This is the rear body of a 0.5 kg motor contactor, 45 mm wide, of which 200,000 are made a year; x runs from the middle pole (the body spans -18 to 27), y from mid-height and z from the rear face. It hangs on 35 mm rails with lips 1 to 1.5 mm thick, held below by a sprung latch 12.4 mm wide and 5 deep at x = 4.5, or on M4 screws at (22, 37.5) and (-13, -37.5). Inside, it carries a magnet core 56 mm high by two rubber bushes, 10 mm in diameter, at x = ±7 to ±12 and z = 12, which the coil former presses on at z = 16.5; a 44 mm wide circuit board stands at x = 16.8 to 18.4, and the front housing closes the body at z = 53 with four side arms at y = ±21 to ±29, each with a window from z = 38 to 41.5.

The base insulates, carries the magnet's blows and grips the rail, so it is injection moulded in flame-retardant PA6-GF30.

- **Rail:** the groove is 35.6 mm high and 4.8 deep. Two hooks, 2 mm long, go behind the upper lip. Their gap to the groove's floor narrows from 1.7 to 0.8 mm at the root, which wedges lips of 1 to 1.5 mm. Windows in the floor let the mould form the hooks without a slide.
- **Magnet:** the floor lies at z = 7.5, so the 10 mm bushes are squeezed into 9 mm. Cradles locate them.
- **Board:** slotted pillars hold its edges. They and the cradles have 22° funnels, because these seats are joined out of sight.
- **Housing:** four barbs stand in recesses 1.4 mm deep, so the arms do not widen the product. Two side slides form them.
- **Feet:** cored to 1.4 mm walls, but filled round the M4 holes.

CAD program (CadQuery, mm):

```python
"""Base."""

import cadquery as cq
from math import radians, tan

DRAFT, WALL, PLAY, CORNER = 0.5, 1.2, 0.2, 0.6
FUNNEL, FUNNEL_ANGLE = 2, 22  # lead-in of the seats that are joined out of sight
LEFT = -18
RIGHT = 27
END = 42.5
MIDDLE = (LEFT + RIGHT) / 2
FLANGE, CHANNEL_W, FLOOR = 7.5, 13, 5.5
FIX_D, FIX_HOLES = 4.5, ((MIDDLE + 17.5, 37.5), (MIDDLE - 17.5, -37.5))  # two M4 screws on 35 x 75
BASE_END, BASE_WALL, SEAM = 32.5, 1.4, 53
RAIL_Y, RAIL_Z, RAIL_LIP, GRIP = 17.8, 4.8, 1.7, 2  # groove for top-hat rails TH35-7.5 and TH35-15 to IEC 60715; it hooks on at a tilt of 7 degrees
HOOK_X, HOOK_Y, HOOK_Z, HOOK_LEAD_IN = (9, 19), (RAIL_Y - GRIP, RAIL_Y), (0.6, RAIL_Z - RAIL_LIP), 0.4
TILT_Y, TILT_Z = 38, 0.8  # the upper rear edge is bevelled, and clears the panel meanwhile
JAW_RUN, JAW_RISE = 0.5, 0.9  # slopes in hooks and latch press lips of 1 to 1.5 onto the groove's floor
FOOT_RIB, CRADLE_WALL, PILLAR_TOP = 12.6, 1.4, 22
CLASP_Y, CLASP_TIP, CATCH_Z, BARB = (21, 29), 36, (38, 41.5), 0.85
LIP_X, LIP_Y, LIP_Z = (5, CHANNEL_W / 2), (-18.4, -29.5), 1.5  # lips that keep the rail latch in its channel
POST_Y = (-34, -35.6)
POST_Z = 1.9
LATCH_HEEL = -27
LATCH_TRAVEL = 2.6
LATCH_SEAT = -21
SHEET, SHEETS = 1, 14  # strip to +-0.03, so a stack is 14.5 at most
STACK, STACK_ROOM = SHEET * SHEETS, 14.8
BUSH_D, BUSH_L = 10, 5
BOBBIN_Z = (16.5, 39.5)
BOARD_W = 44
BOARD_T = 1.6
LEG_X = 18.4
LATCH_SPRING = dict(wire=0.5, outer=3.2, active_coils=15, free_length=17, fitted_length=LATCH_SEAT - POST_Y[0])


def span(size, centre=0):
    return centre - size / 2, centre + size / 2


def wider(limits, by):
    return min(limits) - by, max(limits) + by


def either_side(limits, centre=0):
    return [(centre + side * limits[0], centre + side * limits[1]) for side in (1, -1)]


def blocks(x, y, z, draft=DRAFT, at=(0,), ends=False, fit=False):
    """Blocks between the limits x, y and z, at each x in at, and at both ends of the product if ends.
    Along z they narrow by the draft, from the first limit to the second; with fit, the sizes hold at the narrow end."""
    depth, up = abs(z[1] - z[0]), 1 if z[1] > z[0] else -1
    lean = depth * tan(radians(draft))
    w, h = (abs(b - a) + 2 * lean * fit for a, b in (x, y))
    centres = [(sum(x) / 2 + shift, up * side * sum(y) / 2) for side in ((1, -1) if ends else (1,)) for shift in at]
    plane = cq.Plane(origin=(0, 0, z[0]), xDir=(1, 0, 0), normal=(0, 0, up))
    return cq.Workplane(plane).pushPoints(centres).rect(w, h).extrude(depth, taper=draft)


def funnel(x, y, mouth):
    """A lead-in to a seat that opens forward."""
    return blocks(x, y, (mouth, mouth - FUNNEL), draft=FUNNEL_ANGLE, fit=True)


def wedge(corners, y):
    """A barb: its outline in x and z, between the limits y."""
    return cq.Workplane("XZ", origin=(0, max(y), 0)).polyline(corners).close().extrude(abs(y[1] - y[0]))


def jaw(corners, x):
    """A part of the rail mount: its outline in y and z, between the limits x."""
    return cq.Workplane("YZ", origin=(min(x), 0, 0)).polyline(corners).close().extrude(abs(x[1] - x[0]))


def clasp_recesses(face, out):
    return blocks((face, face - out * BASE_WALL), wider(CLASP_Y, PLAY), (CLASP_TIP - 0.5, SEAM), draft=0, ends=True)


lean, channel, board = tan(radians(DRAFT)), span(CHANNEL_W, MIDDLE), (LEG_X - BOARD_T, LEG_X)
half = [(END - FLANGE * lean, 0), (END, FLANGE), (BASE_END + (SEAM - FLANGE) * lean, FLANGE), (BASE_END, SEAM)]
base = (
    cq.Workplane("YZ", origin=(LEFT, 0, 0))
    .polyline(half + [(-y, z) for y, z in reversed(half)])
    .close()
    .extrude(RIGHT - LEFT)
    .edges()
    .filter(lambda edge: abs(edge.Center().y) > END - 1 and edge.Length() < END)
    .fillet(CORNER)
)
base = base.cut(cq.Workplane("XY").pushPoints(FIX_HOLES).circle(FIX_D / 2).extrude(FLANGE))
base = base.cut(blocks(channel, span(2 * END + 2), (0, FLOOR)))

# room for the magnet, rail groove, cored feet, and a notch that bares the latch's eye to the front
base = (
    base.cut(blocks(wider(channel, -PLAY), (POST_Y[1] - 0.8, -END - 1), (0, FLANGE)))
    .cut(blocks(wider((LEFT, RIGHT), -BASE_WALL), span(2 * (CLASP_Y[0] - BASE_WALL)), (SEAM, FLANGE)))
    .cut(blocks(wider((LEFT, RIGHT), -BASE_WALL - WALL), span(2 * (BASE_END - BASE_WALL)), (SEAM, FLANGE)))
    .cut(blocks(wider((LEFT, RIGHT), 1), span(2 * RAIL_Y), (0, RAIL_Z), fit=True))
    .cut(blocks(wider((LEFT, RIGHT), 1), (0, -RAIL_Y), (0, 1), draft=30, fit=True))
)
for cell in ((CHANNEL_W / 2 + BASE_WALL, FOOT_RIB), (FOOT_RIB + BASE_WALL, RIGHT - MIDDLE - BASE_WALL)):
    for x in either_side(cell, MIDDLE):
        for y in ((RAIL_Y + BASE_WALL, BASE_END - BASE_WALL), (BASE_END, END - BASE_WALL)):
            base = base.cut(blocks(x, y, (0, FLOOR), ends=True))

# solid feet under the heads of the fixing screws
for (x, y), side in zip(FIX_HOLES, (1, -1)):
    base = base.union(blocks(span(8, x), (side * (BASE_END - 0.5), side * (END - 1)), (0, FLOOR), draft=0))
    base = base.cut(blocks(span(FIX_D + 0.4, x), span(FIX_D + 1.6, y - side * 0.6), (0, FLOOR)))
base = base.cut(jaw([(TILT_Y, 0), (END, 0), (END, TILT_Z)], (LEFT, RIGHT)))

# rail hooks and latch lips, each moulded through a window in the floor
for x in either_side((LIP_X[0], LIP_X[1] + 1), MIDDLE):
    base = base.union(blocks(x, LIP_Y, (0, LIP_Z), draft=0))
for x in either_side(HOOK_X, MIDDLE):
    base = base.cut(blocks(wider(x, 0.1), wider(HOOK_Y, 0.1), (FLANGE, HOOK_Z[1])))
for x in either_side(LIP_X, MIDDLE):
    base = base.cut(blocks(wider(x, 0.1), wider(LIP_Y, 0.1), (FLANGE, LIP_Z)))
(tip, root), (back, face) = HOOK_Y, HOOK_Z
hook = [(tip, back), (root + 1, back), (root + 1, face + JAW_RISE), (root, face + JAW_RISE), (root - JAW_RUN, face),
        (tip + 2 * HOOK_LEAD_IN, face), (tip, face - HOOK_LEAD_IN)]
for x in either_side(HOOK_X, MIDDLE):
    base = base.union(jaw(hook, x))

# post for the latch's spring, with two ribs that guide the spring and stop the latch
base = base.union(blocks(wider(channel, 1), POST_Y, (FLOOR, POST_Z)))
base = base.union(
    blocks(span(WALL), (LATCH_HEEL - LATCH_TRAVEL, POST_Y[1]), (FLOOR, POST_Z),
           at=span(LATCH_SPRING["outer"] + 0.5 + WALL, MIDDLE))
)

# cradles for the bushes and slotted pillars for the board
for x in either_side((STACK_ROOM / 2 + PLAY, STACK / 2 + BUSH_L + PLAY + CRADLE_WALL)):
    base = base.union(blocks(x, span(BUSH_D + 2 * (PLAY + CRADLE_WALL)), (FLANGE, BOBBIN_Z[0])))
base = base.union(blocks(wider(board, 1.7), span(3.8, BOARD_W / 2), (FLANGE, PILLAR_TOP), ends=True))
for x, y, mouth in ((span(STACK + 2 * BUSH_L), span(BUSH_D), BOBBIN_Z[0]), (board, span(BOARD_W), PILLAR_TOP)):
    base = base.cut(blocks(wider(x, PLAY), wider(y, PLAY), (mouth, FLANGE), fit=True))
    base = base.cut(funnel(wider(x, PLAY), wider(y, PLAY), mouth))

# recesses and barbs for the housing's clasps
for face, out in ((LEFT, -1), (RIGHT, 1)):
    base = base.cut(clasp_recesses(face, out))
    root, low, high = face - out * BASE_WALL, CATCH_Z[0] + PLAY, CATCH_Z[1] - PLAY
    barb = [(root, low), (root + out * (PLAY + BARB), low), (root + out * (PLAY + BARB), low + 0.8), (root, high)]
    for y in either_side(wider(CLASP_Y, -2 - PLAY)):
        base = base.union(wedge(barb, y))

result = base
```
